The tray carries a tester's 18 kg moving head across two legs, 576 apart inside, above warm, damp vessels. All mm: x from the middle, y rearward from the dip shafts, z from the underside.

- Legs, M5: (±304.5; ±20, ±68), (±298, ±326; ±92).
- On top, M5: head plate (0, ±200; 18, 66), motor bracket (231; −64, −24), electronics (−30, 115, 260; 113).
- Through it: seven 6 mm shafts, 72 apart, at y 0; screw heads 9.5 across at (±145, 64), (±180, 0), (−50, 64); endless belts, 9 × 23, at (±330, −44), fitted last from the sides; leads at (330, 44).
- Hood, M4, all at z 19: sides at x ±341 (y −78, 118); back at y 143 (x 0, ±280, 309.5); earth stud at x 240.
- The hood's front panel starts at z 34.5, face at y −110.

Hands reach underneath. 120 a year.

A flat 3 mm sheet would be far too limp over 576 mm, so I turn up its front and rear edges by 34 mm. That raises the second moment of area from about 570 to 58,600 mm⁴. With all 177 N at mid-span the tray sags about 0.17 mm. The front flange also closes the gap below the hood's front panel, and the rear one carries the back.

It is 5052-H32 aluminium, laser-cut and bent. Front and rear flanges, with 5 mm inside radii, are bent first, then two tabs on each side for the hood. Clinch nuts go into the rear flange and the tabs, where a 3 mm thread would be short.

The shafts pass through 9 mm holes and the rod-screw heads sit in 12 mm holes. Three 30 mm notches open to the sides: two let the endless belts slip in, the third takes the leads. The edges of the underside and front are broken before powder coating. The coat is masked round the earth stud, inside the rear flange, so that the earth lead's washer bites bare metal.

CAD program (CadQuery, mm):

```python
"""Tray. x runs from the middle and z from the underside, but y from the front face, 110 ahead of the dip shafts."""

import cadquery as cq

SIDES = (1, -1)
CLEAR = {3: 3.4, 4: 4.5, 5: 5.5}
CLINCH = {3: (4.2, 6.3, 1.5), 4: (5.4, 7.9, 2), 5: (6.4, 8.7, 2)}  # shank, body, height
STATION_PITCH, ROW_PITCH = 72, 80
STATIONS = [k * STATION_PITCH for k in range(-3, 4)]
ROWS = [(k - 2.5) * ROW_PITCH for k in range(6)]
HEAD_Y = ROWS[-1]
DRIVE_Y = -44  # pinions and cross shaft, ahead of the dip shafts
P_CLIP_REACH = 11.5
LEG_D = 220
SPACER_L = 6
PULLEY_X = 316.5
STAND_HOLE = 24
STAND_EDGE = 6
STAND_X = PULLEY_X - SPACER_L
MOTOR_X = 255
MOTOR_FOOT_HOLES = [(-24, y, 0) for y in (-20, 20)]
LEG_CAP_HOLES = [(STAND_X - STAND_EDGE, s * DRIVE_Y + t * STAND_HOLE) for s in SIDES for t in SIDES] + [(x, s * 92) for s in SIDES for x in (298, 326)]
BELT_NOTCH_X, BELT_NOTCH_W = 322, 30
HOOD_X, HOOD_H, HOOD_D, HOOD_T = 343, 309.6, 255, 2
HOOD_Y = HEAD_Y - LEG_D / 2
SEAM = 34
BROW = 8
TRAY_T, TRAY_X, TRAY_D, TRAY_TAB_Y, HOOD_SCREW_Z = 3, HOOD_X - HOOD_T, HOOD_D - HOOD_T, (32, 228), 19
TRAY_PLAY = 0.6
BACK_SCREWS = [(x, HOOD_SCREW_Z) for x in (-280, 0, 280)] + [(x, HOOD_H - 12) for x in (-180, 0, 180)]
INLET_AT_BACK = (298, 66)
CORD_CLIP_AT = (INLET_AT_BACK[0] + P_CLIP_REACH, HOOD_SCREW_Z)
TRAY_EARTH_AT = (240, HOOD_SCREW_Z)
PLATE_Y = 296
PLATE_FOOT_HOLES = [(x, 17, 0) for x in (-30, 115, 260)]
LIFT_Y = 64
LIFT_RODS, GUIDE_RODS = [(s * 145, LIFT_Y) for s in SIDES], [(s * 2.5 * STATION_PITCH, 0) for s in SIDES]
NUT_ROD_X = -50  # a third guide rod keeps the lift's nut from turning
THIN_RODS = GUIDE_RODS + [(NUT_ROD_X, LIFT_Y)]
HEAD_PLATE_SCREWS = [(x, y) for x in (-200, 0, 200) for y in (18, 66)]
DIP_SHAFT_D = 6
TAB_W = 24


def edge_tab(edge_x, width, height, t, hole, hole_at):
    """A tab bent up at the sheet's right edge, with one hole. Its outer face lies at edge_x, here 0.6 proud of the sheet."""
    tab = (
        cq.Workplane("XZ")
        .moveTo(edge_x - 3 * t, 0)
        .lineTo(edge_x - 2 * t, 0)
        .tangentArcPoint((edge_x, 2 * t), relative=False)
        .lineTo(edge_x, height)
        .lineTo(edge_x - t, height)
        .lineTo(edge_x - t, 2 * t)
        .tangentArcPoint((edge_x - 2 * t, t), relative=False)
        .lineTo(edge_x - 3 * t, t)
        .close()
        .extrude(width / 2, both=True)
    )
    return tab.cut(cq.Workplane("YZ", origin=(edge_x - t, 0, hole_at)).circle(hole / 2).extrude(t))


mid = HEAD_Y - HOOD_Y


def through(points, d):
    """Cutters for holes through the floor, from points about the dip shafts."""
    return cq.Workplane("XY").pushPoints([(p[0], mid + p[1]) for p in points]).circle(d / 2).extrude(TRAY_T)


def back(points, d):
    """Cutters for holes through the back wall."""
    return cq.Workplane("XZ", origin=(0, TRAY_D, 0)).pushPoints(points).circle(d / 2).extrude(TRAY_T)


width = 2 * (TRAY_X - TRAY_PLAY)
inside = (
    cq.Workplane("XY", origin=(0, TRAY_T, TRAY_T))
    .box(width, TRAY_D - 2 * TRAY_T, SEAM - TRAY_T, centered=(True, False, False))
    .edges("|X and <Z")
    .fillet(BROW - TRAY_T)
)
tray = (
    cq.Workplane("XY")
    .box(width, TRAY_D, SEAM, centered=(True, False, False))
    .edges("|X and <Z")
    .fillet(BROW)
    .cut(inside)
)

# side tabs, each between two reliefs
reliefs = (
    cq.Workplane("XY")
    .pushPoints([(s * (TRAY_X - 1.5 * TRAY_T), y) for s in SIDES for y in TRAY_TAB_Y])
    .rect(3 * TRAY_T, TAB_W + 2 * TRAY_T)
    .extrude(TRAY_T)
)
tray = tray.cut(reliefs)
tab = edge_tab(TRAY_X, TAB_W, SEAM - 4, TRAY_T, CLINCH[4][0], HOOD_SCREW_Z)
for y in TRAY_TAB_Y:
    placed = tab.translate((0, y, 0))
    tray = tray.union(placed).union(placed.mirror("YZ"))

# belt notches
notches = (
    cq.Workplane("XY")
    .pushPoints([(s * (BELT_NOTCH_X + 15), mid + t * DRIVE_Y) for s, t in ((1, 1), (-1, 1), (1, -1))])
    .rect(30, BELT_NOTCH_W)
    .extrude(TRAY_T)
    .edges("|Z")
    .fillet(3)
)
tray = tray.cut(notches)

tray = (
    tray.cut(through([(x, 0) for x in STATIONS], DIP_SHAFT_D + 3))
    .cut(through(LIFT_RODS + THIN_RODS, 12))
    .cut(through([(s * x, y) for s in SIDES for x, y in LEG_CAP_HOLES] + HEAD_PLATE_SCREWS, CLEAR[5]))
    .cut(through([(MOTOR_X + x, DRIVE_Y + y) for x, y, _ in MOTOR_FOOT_HOLES] + [(x, PLATE_Y - HEAD_Y + y) for x, y, _ in PLATE_FOOT_HOLES], CLEAR[5]))
    .cut(back(BACK_SCREWS[:3] + [CORD_CLIP_AT], CLINCH[4][0]))
    .cut(back([TRAY_EARTH_AT], 4))
)

result = tray
```
